- Turned by a handwheel, this part raises and lowers the diaphragm of a chemical valve by 3 mm in 1.5 turns, and must stay where it is left.
- Datum: the top of the diaphragm's disc with the valve shut; heights are upward.
- Diaphragm: it doesn't turn. It offers a 6 mm neck, 2 mm high, under a 6.8 mm bead that ends at 5 mm. The spindle must push it and pull it.
- Bonnet: a 25 mm bore from 4 to 21 mm, then a female M20 x 2 thread to 44 mm. The spindle goes in from below.
- Handwheel: a 16 mm bore from 50 to 58 mm, then a 10 mm square hole up to 72 mm.
- Load: liquid at 5.5 bar lifts the diaphragm with 0.55 x 551 mm² = 303 N.
- It stands in acid or alkali fumes but outside the liquid.
- Make 200 a year.

Three millimetres in 1.5 turns means a pitch of 2 mm. On a 20 mm thread that is a slope of about 2°, too flat for the liquid's 303 N to turn the spindle back.

It is turned from PP bar, which withstands the fumes; the square is then milled and the socket slit.

- **Guide:** a collar 24.9 mm across and 10 mm long runs in the bonnet's bore. Its top is 3 mm below the bonnet's step when the valve is shut, so it also ends the lift.
- **Foot:** a 6.2 mm socket with a 7 mm groove. Two crossed slits let it spring over the bead; then it can pull the diaphragm while turning on it.
- **Wheel seat:** 16.08 mm for a press fit, with a 9.94 mm square above it to carry the torque. All of this passes through the bonnet's thread, because the spindle is fitted from below.

A 9 mm tip stands 10 mm above the wheel.

The part in build123d (millimetres):

```python
"""Valve spindle. The top of the diaphragm's disc, with the valve shut, is at z = 28 (RIM_Z)."""

from build123d import *

RIM_Z = 28
PISTON_FOOT_D = 13
COLLET_D = 10
COLLET_BORE = 6.2
COLLET_L = 8
SLIT = 1.5
SPINDLE_D = 20
SQUARE = 10
WHEEL_Z = (78, 100)
GUIDE_D = 25
GUIDE_TOP = 46
WHEEL_SEAT = 16
WHEEL_SEAT_L = 8
X, Y, Z = Vector(1, 0, 0), Vector(0, 1, 0), Vector(0, 0, 1)
ORIGIN = Vector(0, 0, 0)
ON_BASE = (Align.CENTER, Align.CENTER, Align.MIN)


def block(x0, x1, y0, y1, z0, z1, mode=Mode.ADD):
    with Locations(((x0 + x1) / 2, (y0 + y1) / 2, (z0 + z1) / 2)):
        Box(abs(x1 - x0), abs(y1 - y0), abs(z1 - z0), mode=mode)


def rod(d, starts, way, length, mode=Mode.ADD):
    with Locations(*[Plane(start, z_dir=way) for start in (starts if isinstance(starts, list) else [starts])]):
        Cylinder(d / 2, length, align=ON_BASE, mode=mode)


def drill(d, starts, way, depth):
    rod(d, starts, way, depth, Mode.SUBTRACT)


def outline(points, plane=Plane.XY):
    """A polygon; a third number chamfers that corner."""
    corners = []
    for before, (u, v, *edge), after in zip(points[-1:] + points[:-1], points, points[1:] + points[:1]):
        here = Vector(u, v)
        corners += [here + (Vector(*other[:2]) - here).normalized() * edge[0] for other in (before, after)] if any(edge) else [here]
    with BuildSketch(plane) as sketch:
        Polygon(*corners, align=None)
    return sketch.sketch


def turned(*points, axis=Axis.Z, mode=Mode.ADD):
    """Revolves a half section of (radius, place along the axis)."""
    across = Y if axis == Axis.X else X
    revolve(outline(points, Plane(ORIGIN, x_dir=across, z_dir=across.cross(axis.direction))), axis, mode=mode)


def ring(inner_d, outer_d, start, end, axis=Axis.Z, mode=Mode.ADD):
    turned((inner_d / 2, start), (outer_d / 2, start), (outer_d / 2, end), (inner_d / 2, end), axis=axis, mode=mode)


def groove(inner_d, outer_d, middle, width, axis=Axis.Z):
    ring(inner_d, outer_d, middle - width / 2, middle + width / 2, axis, Mode.SUBTRACT)


def bead_socket():
    drill(COLLET_BORE, Z * RIM_Z, Z, COLLET_L)
    groove(6, 7, RIM_Z + 3.5, 3)
    with Locations(Z * RIM_Z):
        Box(PISTON_FOOT_D + 1, SLIT, COLLET_L, align=ON_BASE, mode=Mode.SUBTRACT)
        Box(SLIT, PISTON_FOOT_D + 1, COLLET_L, align=ON_BASE, mode=Mode.SUBTRACT)


(low, high), guide, half, seat_r = WHEEL_Z, GUIDE_D / 2 - 0.05, SQUARE / 2 - 0.03, WHEEL_SEAT / 2 + 0.04
with BuildPart() as part:
    turned((0, RIM_Z), (COLLET_D / 2, RIM_Z), (COLLET_D / 2, RIM_Z + COLLET_L), (guide, RIM_Z + COLLET_L, 0.5), (guide, GUIDE_TOP, 0.5), (SPINDLE_D / 2, GUIDE_TOP), (SPINDLE_D / 2, low, 1.3),
           (seat_r, low), (seat_r, low + WHEEL_SEAT_L, 0.5), (4.5, low + WHEEL_SEAT_L), (4.5, high + 7), (2.5, high + 10), (0, high + 10))
    groove(SPINDLE_D - 3, SPINDLE_D, GUIDE_TOP + 1.5, 3)
    block(-half, half, -half, half, low, high)
    bead_socket()

result = part.part
```
